- Opens a safety valve by hand. Datum: its pivot, a 4 mm pin in a lug 10 mm wide.
- Valve axis: 14.5 mm from the pivot. There a 15 mm lifting washer has its underside 2.1 mm below the pivot; a nut below it measures 9.2 mm over corners.
- Raise the washer 4.5 mm against up to 332 N. At rest, stay at least 1.6 mm clear of it.
- The cap, 21 mm in diameter, is open on both sides of two posts 10 mm wide. Its sill is 16 mm below the pivot, the top of its opening 2.4 mm above; these stop the lever. Below the sill it widens to a skirt of 23.5 mm diameter.
- Below the cap is a housing of 38 mm diameter. Fingers need 25 mm behind the handle's end.
- At rest, reach no more than 65 mm from the valve axis.
- Hand force up to 100 N; 150 N at the end must not bend it.
- Damp boiler rooms; 8,000 a year.

One stamping does it all: 2 mm S355 strip, folded into a channel, zinc plated and yellow passivated against damp. The channel is the handle, and its flanges run on as two cheeks, 10.6 mm apart, past the posts and nut and under the washer.

The cheeks' crest lies 4 mm below the pivot at rest, 1.9 mm clear of the washer. It is rounded to 4 mm, since it slides under the washer as the lever turns.

A handle straight out would pass the 65 mm limit at this leverage, so it folds down and leans out 25°. It reaches 54 mm and leaves 28 mm for fingers at its end.

The end is 96 mm from the pivot: 332 × 16.5 / 96 = 57 N, or 74 N at mid-handle. With 150 N against the stop, the cheeks just behind it, 8.3 mm deep, see 150 × 70 / 45 mm³, about 230 MPa. They are narrowest, 5.2 mm, between washer and pivot. The stop, 22 mm from the pivot, takes (150 × 96 − 332 × 16.5) / 22 = 406 N. With 140 N of the hand's pull acting upward, the pivot takes 332 + 406 − 140 = 598 N, and the narrow part 8 mm from it sees 598 × 8 / 18 mm³, about 270 MPa. The steel yields at 355.

The part in OpenSCAD (millimetres):

```openscad
// Lever. A channel for the hand, whose flanges run on as two cheeks under the lifting washer.
//
// Drawn upright and at rest, in its place on the valve: x = 0 is the valve's axis and z = 0 its inlet face,
// so the pivot is at x = 14.5, z = 198.

$fn = 96;
eps = 0.01;

HOUSING_Z = 163;
CAP_D = 21;
SILL = 19;
PIVOT_X = 14.5;
PIVOT_Z = 198;
EYE_R = 5;
EYE_HOLE = 4.2;
SKIRT_D = 23.5;
LEVER_T = 2;
LEVER_GAP = 10.6;
BEND_R = 2;
HANDLE_AT = [-34, 175];
HANDLE_L = 48;
HANDLE_LEAN = 25;  // it leans out for the fingers
FLANGE_H = [8, 16.5];
HEEL_X = -4;
CREST_Z = 194;
CREST_R = 4;
FREE_PLAY = 1.9;
HAND_LIFT = 4.5;
LIFTER_D = 15;
CREST_DROP = PIVOT_Z - CREST_Z + CREST_R;
SWING = atan2(CREST_DROP, PIVOT_X)
    + asin((FREE_PLAY + HAND_LIFT - CREST_DROP) / norm([CREST_DROP, PIVOT_X]));
HEEL = [HEEL_X, HOUSING_Z + SILL];  // front end of the flat on which the lever rests

function toward(start, length, angle) =
    [start[0] + length * cos(angle), start[1] + length * sin(angle)];

// A place [x, height] on the lever, from the top of its web's outer face.
function handle(along, inward) =
    toward(toward(HANDLE_AT, along, 270 - HANDLE_LEAN), inward, -HANDLE_LEAN);

WEB = LEVER_T + BEND_R;
ELBOW = handle(0, WEB + 3);  // clear of the bend, so that the web ends in a round corner
EYE = [for (a = [-25, 45, 115])
    concat(toward([PIVOT_X, PIVOT_Z], EYE_R / cos(35), a), [EYE_R - 0.4])];
CREST_X = -CREST_R * tan(SWING / 2);  // the edge behind it lies flat under the window's top at full swing
NECK = [-CAP_D / 2 + 1, CREST_Z + (1 - CAP_D / 2 - CREST_X) * tan(SWING)];
CHEEK = concat(
    [
        handle(HANDLE_L, WEB),
        concat(handle(HANDLE_L, FLANGE_H[0]), [2]),
        concat(handle(0, FLANGE_H[1]), [15]),
        [-SKIRT_D / 2 - 3, HEEL[1], 6],
        concat(HEEL, [3])
    ],
    EYE,
    [
        [LIFTER_D / 2, CREST_Z, 2],
        [CREST_X, CREST_Z, CREST_R],
        concat(NECK, [4]),
        [ELBOW[0], NECK[1], 12],
        concat(ELBOW, [1.8]),
        handle(0, WEB)
    ]
);

function arc(centre, radius, from, to) =
    let (steps = ceil($fn * abs(to - from) / 360))
    [for (i = [0 : steps]) toward(centre, radius, from + (to - from) * i / steps)];

// The arc that rounds a corner [x, z, radius] between its two neighbours.
function rounded(before, corner, after) =
    let (
        heading = atan2(corner[1] - before[1], corner[0] - before[0]),
        leaving = atan2(after[1] - corner[1], after[0] - corner[0]),
        turn = (leaving - heading + 540) % 360 - 180,
        side = 90 * sign(turn),
        start = toward(corner, -corner[2] * tan(abs(turn) / 2), heading)
    )
    arc(toward(start, corner[2], heading + side), corner[2], heading - side, heading - side + turn);

// A plate from y toward -y, through corners [x, z], or [x, z, radius] where they are rounded.
module outline(corners, y, thickness) {
    n = len(corners);
    points = [for (i = [0 : n - 1])
        each len(corners[i]) == 2
            ? [corners[i]]
            : rounded(corners[(i + n - 1) % n], corners[i], corners[(i + 1) % n])];
    translate([0, y, 0])
        rotate([90, 0, 0])
            linear_extrude(height = thickness)
                polygon(points);
}

// the web with its two bends
module web() {
    flat = LEVER_GAP / 2 - BEND_R;  // half the width between the bends
    edge = WEB + eps;  // runs into the cheeks
    translate([HANDLE_AT[0], 0, HANDLE_AT[1]])
        rotate([0, HANDLE_LEAN, 0])
            translate([0, 0, -HANDLE_L])
                linear_extrude(height = HANDLE_L)
                    polygon(concat(
                        arc([WEB, flat], WEB, 180, 90),
                        [[edge, flat + WEB], [edge, flat + BEND_R]],
                        arc([WEB, flat], BEND_R, 90, 180),
                        arc([WEB, -flat], BEND_R, 180, 270),
                        [[edge, -flat - BEND_R], [edge, -flat - WEB]],
                        arc([WEB, -flat], WEB, 270, 180)
                    ));
}

module cheek() {
    outline(CHEEK, LEVER_GAP / 2 + LEVER_T, LEVER_T);
}

module eye_hole() {
    translate([PIVOT_X, 0, PIVOT_Z])
        rotate([90, 0, 0])
            cylinder(d = EYE_HOLE, h = 2 * LEVER_GAP, center = true);
}

module lever() {
    difference() {
        union() {
            web();
            cheek();
            mirror([0, 1, 0]) cheek();
        }
        eye_hole();
    }
}

lever();
```
